A robot's drive wheel is a motor with a turning drum on a fixed axle. The drum is open on the outside; this part closes it and carries the outer bearing.

Measured from the drum's rim face, outward positive:
- Drum: 176 mm outside, 152 mm bore; eight M4 threads on a 164 mm circle.
- Bearing 6004 (42 mm outside, 12 mm wide) from -9 to +3 mm. The axle, 20 mm thick, ends at +3 mm and stands still.
- Winding up to -4 mm between radii 40 and 64 mm; motor core up to -10 mm inside radius 22 mm; magnets up to -7 mm at the bore.
- The tyre, 176 mm inside, reaches past the drum's rim to +4 mm.
- The machine's side lies at +23 mm.
- The bearing brings up to 1.1 kN across the axle.
- Wet floors with detergent; 1,000 a year.

The bearing must run true to the drum, so two diameters matter: its seat and the spigot that enters the drum. Both are turned in one chucking, with the joint face. The screw holes are drilled and countersunk. The rest can stay as cast, and at 1,000 a year a permanent mould for A356 pays.

The seat is 41.98 mm for a press fit. It runs 0.3 mm past the bearing's outer end, so the cover closes on the drum's rim and not on the bearing. The spigot is 151.94 mm across and 3 mm deep. It takes the cross load, which leaves the screws to clamp.

The disc is 10 mm thick and thins to 6 mm at the screws. Its inner face stays 4 mm off the winding. The hub is closed outside, which keeps water out there, and leaves 7 mm beyond the axle's end. At a bare joint with the drum, water would creep past the rim and the screws to the motor. So before the cover is screwed on, its joint face is degreased and gets a thin, unbroken bead of anaerobic flange sealant between the spigot and the screw holes, where the land is over 3 mm wide. This sealant cures between the metal faces and lets them touch, so the cover still sits true. Countersinks hold the M4 heads flush. The hub's face stands at +16 mm. Eight shallow grooves mark the outer face.

The part in FreeCAD (millimetres):

```python
"""Wheel cover. z points outward; the drum's rim face lies at z = 52."""

import math
import FreeCAD as App
import Part
from FreeCAD import Vector

Z = Vector(0, 0, 1)


def tan(angle):
    return math.tan(math.radians(angle))


def sin(angle):
    return math.sin(math.radians(angle))


def cos(angle):
    return math.cos(math.radians(angle))


def ring(r, count, start=0):
    return [(r * cos(start + 360 * k / count), r * sin(start + 360 * k / count)) for k in range(count)]


def path(corners):
    """Closed outline through corners (radius, z), rounded where a corner is (radius, z, rounding)."""
    n, edges, ends = len(corners), [], []
    p = [Vector(c[0], 0, c[1]) for c in corners]
    for k, corner in enumerate(corners):
        if len(corner) < 3:
            ends.append((p[k], None, p[k]))
            continue
        a, b = (p[k - 1] - p[k]).normalize(), (p[(k + 1) % n] - p[k]).normalize()
        half = a.getAngle(b) / 2
        run = corner[2] / math.tan(half)
        middle = p[k] + (a + b).normalize() * (corner[2] * (1 / math.sin(half) - 1))
        ends.append((p[k] + a * run, middle, p[k] + b * run))
    for k, (a, middle, b) in enumerate(ends):
        if middle is not None:
            edges.append(Part.Arc(a, middle, b).toShape())
        edges.append(Part.LineSegment(b, ends[(k + 1) % n][0]).toShape())
    return Part.Wire(edges)


def turned(corners):
    """Revolves an outline in radius and z."""
    return Part.Face(path(corners)).revolve(Vector(0, 0, 0), Z, 360)


def holes(d, points, z, depth):
    return [Part.makeCylinder(d / 2, depth, Vector(x, y, z)) for x, y in points]


def cone(r, points, z0, z1, slope):
    """Cones, here for the countersinks: radius r at z0, widening toward z1 by the angle slope."""
    return [Part.makeCone(r, r + (z1 - z0) * tan(slope), z1 - z0, Vector(x, y, z0)) for x, y in points]


DRUM_D, DRUM_W, DRUM_BORE = 176, 52, 152
COVER_SCREWS = ring(82, 8, 90)
COVER_FACE, COVER_DISC, COVER_HUB = 58, 62, 68
COVER_SEAT = [(21.5, 44), (20.99, 44.5), (20.99, 55.3), (17, 55.3)]
COVER_WEB = [(28, 44), (28.5, DRUM_W, 2), (69.5, DRUM_W, 2), (70, 49)]
# The joint face round the pilot gets a bead of anaerobic flange sealant, inside the screw holes
COVER_PILOT = [(DRUM_BORE / 2 - 0.53, 49), (DRUM_BORE / 2 - 0.03, 49.5), (DRUM_BORE / 2 - 0.03, DRUM_W), (DRUM_D / 2 - 0.4, DRUM_W)]
COVER_OUTSIDE = [(DRUM_D / 2 - 0.6, COVER_FACE, 0.8), (74, COVER_FACE), (68, COVER_DISC), (31, COVER_DISC), (22, COVER_HUB), (0, COVER_HUB), (0, 62), (16, 62, 3)]
WHEEL_COVER = [*COVER_SEAT[::-1], *COVER_WEB, *COVER_PILOT, *COVER_OUTSIDE]


def slotted(outline):
    """A wheel cover with the eight grooves in its face."""
    z = COVER_DISC
    slot = Part.Wire([
        Part.LineSegment(Vector(35, -1, z), Vector(65, -1, z)).toShape(),
        Part.Arc(Vector(65, -1, z), Vector(66, 0, z), Vector(65, 1, z)).toShape(),
        Part.LineSegment(Vector(65, 1, z), Vector(35, 1, z)).toShape(),
        Part.Arc(Vector(35, 1, z), Vector(34, 0, z), Vector(35, -1, z)).toShape(),
    ])
    groove = Part.Face(slot).extrude(Vector(0, 0, -0.8))
    return turned(outline).cut([groove.rotated(Vector(0, 0, 0), Z, 45 * k) for k in range(8)])


cover = slotted(WHEEL_COVER)
cover = cover.cut(holes(4.5, COVER_SCREWS, DRUM_W, 7))
cover = cover.cut(cone(2.25, COVER_SCREWS, COVER_FACE - 2.25, COVER_FACE, 45))

result = cover
Part.show(result)
```
